We need a small trim that finishes the front of a toy robot's thigh, just above the knee. It carries no load beyond the thumb that fits it.

Datum: the centre of the thigh's arc, with angles from the trim's own peg.
- The thigh offers a seat at radius 25.5 and a 3 mm peg standing 3.2 mm out of it. Two sharp ribs on the peg, 3.2 mm across their crests, crush in a 3 mm socket and give the press fit.
- The thigh cover ends 9.5° away on one side. Its outer section, which the trim continues, is flat to 7.2 mm either side of the middle at radius 32.3. It then slopes to 12.4 at 28.6 and 12.8 at 25.3.
- On that same side a latch 5.8 mm wide starts 6° from the peg and stands up to radius 34.4.
- On the other side is the knee hub, 9 mm across, centred at radius 28.1 and 19.4° from the peg.

Indoor toy, sometimes wet. 80,000 a year.

The cover's section is given, so the trim is a short piece of the same channel, swept through 18.5°. It ends 9° from the peg on the cover's side, which leaves a 0.5° joint. On the knee side it ends at 9.5°, clear of the hub.

It is injection moulded in ABS, which shrugs off water and takes a press fit. The crown is 1.4 mm thick. The mould parts along the curved rim, so everything inside faces one way.

A 5.6 mm boss comes down to the seat at 25.5. Its 3 mm socket is 3.9 mm deep, so the 3.2 mm peg cannot bottom before the boss seats.

A notch 6.6 mm wide, open to the edge, starts 2.6 mm from the peg's axis. It clears the latch by about 0.4 mm a side. Two corners on the knee side are cut off, and two shallow grooves mark the crown.

CAD program (build123d, mm):

```python
"""Knee trim."""

import math
from build123d import *

DRAFT, PIN_DRAFT = 1.0, 0.6
WALL = 1.4
LEAD_IN = 0.3
PEG = 3
BOSS = 5.6
COVER_R = 32.3
COVER_SEAT = 25.5
TOP = Plane.XY
CUT = Mode.SUBTRACT


def tan(degrees):
    return math.tan(math.radians(degrees))


def spot(on, at, height=0):
    return on.from_local_coords((at[0], at[1], height))


def rect(u0, v0, u1, v1, radius=0):
    return [(u0, v0, radius), (u1, v0, radius), (u1, v1, radius), (u0, v1, radius)]


def flipped(points):
    return [(-p[0], *p[1:]) for p in points]


def outline(on, points, height, inset=0):
    """A closed wire with rounded corners, drawn inset from the points."""
    corners = [Vector(p[0], p[1]) for p in points]
    count = len(corners)
    hand = math.copysign(1, sum(corners[k - 1].cross(corners[k]).Z for k in range(count)))
    ways = [(corners[(k + 1) % count] - corners[k]).normalized() for k in range(count)]
    inward = [Vector(-w.Y, w.X) * hand for w in ways]
    corners = [c + (inward[k - 1] + inward[k]) * (inset / (1 + inward[k - 1].dot(inward[k]))) for k, c in enumerate(corners)]
    runs = []
    for k, (corner, point) in enumerate(zip(corners, points)):
        if len(point) < 3 or not point[2]:
            runs.append([corner])
            continue
        turn = math.acos(max(-1, min(1, ways[k - 1].dot(ways[k]))))
        radius = max(point[2] - inset * math.copysign(1, hand * ways[k - 1].cross(ways[k]).Z), 0.3)
        leg = min(radius * math.tan(turn / 2), 0.48 * (corner - corners[k - 1]).length, 0.48 * (corner - corners[(k + 1) % count]).length)
        crown = corner + (ways[k] - ways[k - 1]).normalized() * leg * math.tan(turn / 4)
        runs.append([corner - ways[k - 1] * leg, crown, corner + ways[k] * leg])
    runs = [[spot(on, (p.X, p.Y), height) for p in run] for run in runs]
    edges = []
    for run, following in zip(runs, runs[1:] + runs[:1]):
        if len(run) == 3:
            edges.append(Edge.make_three_point_arc(*run))
        edges.append(Edge.make_line(run[-1], following[0]))
    return Wire(edges)


def drafted(on, points, start, end, edge=0, draft=DRAFT):
    way, lean = math.copysign(1, end - start), tan(draft) * (abs(end - start) - edge)
    wires = [outline(on, points, start), outline(on, points, end - way * edge, lean)]
    return Solid.make_loft(wires + ([outline(on, points, end, lean + edge)] if edge else []), True)


def pad(on, points, start, end, edge=0, mode=Mode.ADD, draft=DRAFT):
    """A drafted extrusion, full size at start, with its far edge chamfered."""
    add(drafted(on, points, start, end, edge, draft), mode=mode)


def pocket(on, points, mouth, floor, edge=0, draft=DRAFT):
    pad(on, points, mouth, floor, edge, CUT, draft)


def revolved(start, toward, profile):
    """A solid of revolution; profile: (radius, distance from start)."""
    axis = Axis(Vector(start), Vector(toward) - Vector(start))
    across = axis.direction.cross(Vector(0.3, 0.5, 0.8)).normalized()
    return Solid.revolve(Face(Wire.make_polygon([axis.position + across * r + axis.direction * t for r, t in profile])), 360, axis)


def turned(start, toward, steps, mode=Mode.ADD):
    """A round bar; steps: (diameter, distance from start)."""
    add(revolved(start, toward, [(0, steps[0][1]), *((d / 2, t) for d, t in steps), (0, steps[-1][1])]), mode=mode)


def boss(on, at, d, start, end, edge=0, mode=Mode.ADD, draft=DRAFT):
    length = abs(end - start)
    tip = d - 2 * tan(draft) * (length - edge)
    turned(spot(on, at, start), spot(on, at, end), [(d, 0), (tip, length - edge)] + [(tip - 2 * edge, length)] * bool(edge), mode)


def socket(on, at, d, mouth, floor, lead_in=LEAD_IN):
    """A drafted hole with a lead-in at its mouth."""
    depth, slope = abs(floor - mouth), 2 * tan(PIN_DRAFT)
    turned(spot(on, at, mouth), spot(on, at, floor), [(d + 2 * lead_in, 0), (d - slope * lead_in, lead_in), (d - slope * depth, depth)], CUT)


def thigh_shell(out, behind, ahead):
    """The chamfered channel that the thigh cover and knee trim share, swept round the thigh's arc."""
    outside = [(12.8, COVER_R - 7), (12.4, COVER_R - 3.7), (7.2, COVER_R)]
    inside = [(6.7, COVER_R - WALL), (11.1, COVER_R - 4.5), (11.4, COVER_R - 7)]
    section = outside + flipped(outside)[::-1] + flipped(inside)[::-1] + inside
    start = Plane((0, -out, 0), x_dir=(0, 1, 0), z_dir=(1, 0, 0)).rotated((0, -ahead, 0))
    revolve(Face(outline(start, section, 0)), Axis.Y, behind + ahead)


with BuildPart() as part:
    thigh_shell(0, 9, 9.5)
    for way in (1, -1):
        pad(TOP, [(-9, way * 6.3), (-9, way * 16), (1.5, way * 16)], 34, 20, mode=CUT, draft=2)
        pocket(TOP, rect(-7, way * 4.2 - 1.5, -2.3, way * 4.2 + 1.5), 34, COVER_R - 0.7)
    boss(TOP, (0, 0), BOSS, COVER_R - 0.8, COVER_SEAT)
    socket(TOP, (0, 0), PEG, COVER_SEAT, COVER_SEAT + 3.9)
    pocket(TOP, rect(2.6, -3.3, 9, 3.3), 34, 26.5)  # round the knee latch

result = part.part
```
